The lifting arm of a patient hoist rocks a few degrees on a pin. The arm is a square steel tube, 60 × 60 × 3 mm; this piece crosses it and holds the bearings.

What it must do:
- Take two flanged plain bushes for a 20 mm pin, one from each end. Each is 23 mm outside, reaches 15 mm in, and has a flange 30 mm across and 1.5 mm thick.
- Fit between two fixed cheeks 69 mm apart, with 1 mm of play beside each flange.
- Pass 14.7 kN from the pin into the arm's two side walls, with the arm on its stop.
- Keep both bushes in line after it is joined to the arm for good.

Indoors; 150 a year. The holes in the tube are cut to suit.

The cheeks, less the flanges and the play, leave 69 − 2 × 2.5 = 64 mm of length. The sleeve therefore stands 2 mm proud of the tube on each side, which gives the fillet welds a corner to sit in. S355 matches the tube and welds readily.

The outside is 35.9 mm, for 36 mm holes. Bearing pressure in the two 3 mm walls is then 14,700 / (2 × 3 × 36) = 68 MPa, and the end faces support the whole bush flange. About 6.5 mm of wall remains round the bore.

One straight 23 mm bore runs right through. It is turned under size and reamed in one pass after welding, which removes the distortion and puts both bushes on one axis. Chamfers of 0.5 mm lead the bushes in.

CAD program (CadQuery, mm):

```python
"""Pivot sleeve."""

import cadquery as cq

EDGE = 0.5  # lead-in chamfer of turned pieces
SLEEVE_D = 36
SLEEVE_L = 64
BUSH_D = 23

result = (
    cq.Workplane("XY")
    .circle((SLEEVE_D - 0.1) / 2)
    .circle(BUSH_D / 2)
    .extrude(SLEEVE_L)
    .faces("<Z or >Z")
    .edges()
    .chamfer(EDGE)
)
```
